A 75 W lamp shines through the wall of an optics box onto a diffuser. This part guides the light there and also carries the shutter.

Measured along the beam from the wall's inner face:

- The wall is 2 mm sheet with a 37.3 mm hole on the beam, and two 3.4 mm holes in line with the solenoid's threads.
- The beam is 40 mm wide at -10.5 mm and narrows to its focus at 21.5 mm.
- The diffuser is a glass disc, 20 x 2 mm, wanted just beyond the focus.
- The shutter's rotary solenoid is 22 mm across, on an axis 45 mm beside the beam. Its two M3 threads are 14 mm apart, across the line to the beam.
- The solenoid swings a 32 mm disc, whose near face is 19 mm above the solenoid's seat. The disc must close the light off closely.
- Filters sweep past at 31 mm.
- The lamp's heat must be carried off to the wall.
- Production is 1,200 a year.

Shutter and tunnel have to agree within a millimetre, so one piece carries both. It is milled from aluminium 6061, which takes the heat and leads it to the wall.

The bore follows the beam in three steps: 33, 26 and 16 mm. At the start of each step the beam is about 29, 21 and 8 mm wide, so it passes freely while stray light meets the steps. Black anodising absorbs it.

The tube is 32 mm outside and ends at 26 mm. A recess 20.3 mm wide and 2.2 deep takes the diffuser, whose near face lies 2.3 mm beyond the focus.

The foot is 8 mm thick and reaches across to the solenoid. That puts the shutter disc at 8 + 19 = 27 mm, 1 mm clear of the tube's end. The disc is 2 mm thick and stays just under 2 mm short of the filters.

A 37 mm spigot, 1.5 mm high, centres the part in the wall. The solenoid's own two screws clamp everything.

The part in CadQuery (millimetres):

```python
"""Light tunnel."""

import cadquery as cq

SHUTTER_R = 45
TUNNEL_D, TUNNEL_L, TUNNEL_BORE, TUNNEL_STEPS, TUNNEL_FOOT, SPIGOT_D, SPIGOT_H, DIFFUSER_D, DIFFUSER_SEAT = 32, 26, 16, ((33, 5), (26, 15)), 8, 37, 1.5, 20, 2.2

SHUTTER_SCREWS = [(0, -7), (0, 7)]

beam = (SHUTTER_R, 0)
tunnel = (
    cq.Workplane("XY")
    .center(SHUTTER_R / 2, 0)
    .slot2D(SHUTTER_R + SPIGOT_D + 4, SPIGOT_D + 4)
    .extrude(TUNNEL_FOOT)
)
tunnel = tunnel.union(cq.Workplane("XY").moveTo(*beam).circle(TUNNEL_D / 2).extrude(TUNNEL_L))
tunnel = tunnel.union(cq.Workplane("XY").moveTo(*beam).circle(SPIGOT_D / 2).extrude(-SPIGOT_H))
for d, z in (*TUNNEL_STEPS, (TUNNEL_BORE, TUNNEL_L)):
    tunnel = tunnel.cut(
        cq.Workplane("XY").workplane(offset=-SPIGOT_H).moveTo(*beam).circle(d / 2).extrude(SPIGOT_H + z)
    )
tunnel = tunnel.cut(
    cq.Workplane("XY")
    .workplane(offset=TUNNEL_L - DIFFUSER_SEAT)
    .moveTo(*beam)
    .circle((DIFFUSER_D + 0.3) / 2)
    .extrude(DIFFUSER_SEAT)
)
tunnel = tunnel.cut(cq.Workplane("XY").pushPoints(SHUTTER_SCREWS).circle(3.4 / 2).extrude(TUNNEL_FOOT))

result = tunnel
```
